- Trim ring that closes the step between a robot's base covers and the flat lid above them. Datum: the robot's centre at the covers' rim; x forward, z up.
- Covers: 3 mm walls, outline 486 x 450, corner radius 95, ends crowned to 1,600.
- Lid: 3 mm sheet, underside at z 24, 442 x 396, corner radius 72; behind x = 16 only 382 wide. The frame holds it, and it must keep the ring down.
- A depth camera looks out in front: 81 wide, z 0.5 to 16.5, its face leaning back from x 239.5 to 237.5.
- Two cabin shells hang beside it, inner faces at y ±208.5, front edges at x -29 (rim) and -4 (lid). They need 8 mm free all round. The covers' recesses for them have their floor at y ±196 and start near x = 13.
- Indoors, wiped. 1,500 a year.

One closed ring in ABS avoids joints that would have to be lined up. It is moulded with a straight upward draw and cored from below to 3 mm walls.

The outer face starts on the covers' outline and slopes in by 17 mm over 27 mm of height, to meet the lid. Inside, a ledge 3 mm thick runs under the lid's edge for 12 mm, with its top at z 24. The lid lies in it flush, with 0.5 mm round its edge, and clamps the ring onto the covers without any screws of its own.

At the camera the slope would cut back to x = 233 at z 16.5, behind the lens face. A facet 120 mm wide therefore stands nearly upright there, leaning only 8 degrees. Its opening is 85 mm wide and open below, so the ring can be lowered over the camera. Above z 21 the facet's core reaches back only to x = 224.5, which leaves the root of the lid's ledge 3 mm thick. A core that kept 3 mm inside the facet alone would reach back to x = 222.7 and leave only 1.6 mm there, along about 108 mm.

The side recesses carry on from the covers and leave about 13 mm beside each shell.

The model, in FreeCAD:

```python
"""Band. Here z = 0 is the floor, 243 below the covers' rim."""

import math
import FreeCAD as App
import Part
from FreeCAD import Vector

WALL = 3
DRAFT = 1
BASE_END = (243, 225, 95, 1600)
RIM_Z = 243
LID_Z = 270
BAND_INSET = 17
NOTCH_Y, NOTCH_Z, NOTCH_LEAN, NOTCH_SLOPE = 197, 195, 1.5, 25  # the depth leaves 12 beside each shell of the cabin, for docking
NOTCH = [(-300, 0), (-42, 0), (12, 38), (16, 105), (-300, 105)]  # along X, above NOTCH_Z
LID_END, LID_LEDGE = (221, 198, 72, 1600), 12
LID_WAIST = (16, 191)  # behind this corner the lid narrows between the notches
EYE_SIZE, EYE_BROW = (82, 17), 60
SIDES = (1, -1)


def tan(degrees):
    return math.tan(math.radians(degrees))


def polar(radius, degrees, centre=(0, 0)):
    return centre[0] + radius * math.cos(math.radians(degrees)), centre[1] + radius * math.sin(math.radians(degrees))


def polygon(points):
    """A closed wire through the points."""
    return Part.makePolygon(points + points[:1])


def grow(points, by):
    """A convex outline, counterclockwise, with its sides moved out and its corners kept sharp."""
    grown = []
    for before, (x, y), after in zip(points[-1:] + points[:-1], points, points[1:] + points[:1]):
        a = Vector(y - before[1], before[0] - x, 0).normalize()
        b = Vector(after[1] - y, x - after[0], 0).normalize()
        move = (a + b) * (by / (1 + a.dot(b)))
        grown.append((x + move.x, y + move.y))
    return grown


def corner_centre(end):
    reach, half, corner, crown = end
    return reach - crown + math.sqrt((crown - corner) ** 2 - (half - corner) ** 2), half - corner


def plan(end, z, inset=0):
    """An outline seen from above: two crowned ends with their corners, and straight sides."""
    reach, _, corner, crown = end
    centre = corner_centre(end)
    first = math.degrees(math.asin(centre[1] / (crown - corner)))
    arc = [polar(corner - inset, a, centre) for a in (first, (first + 90) / 2, 90)]
    edges = []
    for way in SIDES:
        near = [Vector(way * x, way * y, z) for x, y in arc]
        far = [Vector(-way * x, way * y, z) for x, y in arc[::-1]]
        start = Vector(near[0].x, -near[0].y, z)
        edges += [
            Part.Arc(start, Vector(way * (reach - inset), 0, z), near[0]).toShape(),
            Part.Arc(*near).toShape(),
            Part.LineSegment(near[2], far[0]).toShape(),
            Part.Arc(*far).toShape(),
        ]
    return Part.Wire(edges)


def stack(end, rows):
    """A body through the outline at each (height, inset)."""
    return Part.makeLoft([plan(end, z, inset) for z, inset in rows], True, True)


def notch(side, grown=0):
    """The recess in which a side shell of the cabin hangs."""
    place = App.Placement(Vector(0, NOTCH_Y - grown, NOTCH_Z), App.Rotation(Vector(1, 0, 0), 90 + NOTCH_LEAN))
    rings = []
    for depth in (0, 40):
        outline = grow(NOTCH, grown * tan(45 - NOTCH_SLOPE / 2) + depth * tan(NOTCH_SLOPE))
        points = [place.multVec(Vector(x, y, -depth)) for x, y in outline]
        rings.append([Vector(p.x, side * p.y, p.z) for p in points])
    inner, outer = rings
    faces = [Part.Face(polygon(ring)) for ring in rings]
    for i in range(len(NOTCH)):
        faces.append(Part.Face(polygon([inner[i - 1], inner[i], outer[i], outer[i - 1]])))
    shell = Part.makeShell(faces)
    shell.sewShape()
    return Part.Solid(shell)


def band_room():
    """What lies under the grey band; it cores out the rim round the lid."""
    run = BAND_INSET / (LID_Z - RIM_Z)
    wall, height = WALL * math.hypot(1, run), LID_Z - RIM_Z - WALL
    room = stack(BASE_END, [(RIM_Z, wall), (RIM_Z + height, wall + height * run)])
    room = room.fuse(camera_brow(WALL)).removeSplitter()  # before the next cut, which keeps the root of the lid's ledge whole
    for side in SIDES:
        room = room.cut(notch(side, WALL))
    return room.cut(lid_room(LID_Z - 2 * WALL, LID_Z, -0.5 - WALL))


def camera_brow(inset=0):
    """The upright facet round the depth camera."""
    middle, height = BASE_END[0] - 14.5, LID_Z - RIM_Z - 1 - inset
    wires = []
    for z, i in ((RIM_Z, inset), (RIM_Z + height, inset + height * tan(8))):
        x, y = 12 - i, EYE_BROW - i
        wires.append(polygon([Vector(middle + u * x, v * y, z) for u, v in ((-1, -1), (1, -1), (1, 1), (-1, 1))]))
    return Part.makeLoft(wires, True, True)


def eye_notch():
    x, half, height = BASE_END[0] - 12, (EYE_SIZE[0] + 3) / 2, EYE_SIZE[1]
    top = half - height * tan(3 * DRAFT)
    outline = [(-half, 0), (half, 0), (top, height), (-top, height)]
    return Part.Face(polygon([Vector(x, y, RIM_Z + z) for y, z in outline])).extrude(Vector(20, 0, 0))


def lid_room(z0, z1, inset):
    x, y = LID_WAIST[0] + inset * tan(22.5), LID_WAIST[1] - inset
    up = Vector(0, 0, z1 - z0)
    room = Part.Face(plan(LID_END, z0, inset)).extrude(up)
    for side in SIDES:
        points = [Vector(u, side * v, z0) for u, v in ((-300, y), (x, y), (x + 20, y + 20), (-300, y + 20))]
        room = room.cut(Part.Face(polygon(points[::side])).extrude(up))
    return room


band = stack(BASE_END, [(RIM_Z, 0), (LID_Z, BAND_INSET)])
for side in SIDES:
    band = band.cut(notch(side))
band = band.fuse(camera_brow()).removeSplitter()
band = band.cut(band_room()).cut(eye_notch())
band = band.cut(lid_room(LID_Z - WALL, LID_Z, -0.5)).cut(lid_room(RIM_Z, LID_Z, LID_LEDGE))

result = band.removeSplitter()
Part.show(result)
```
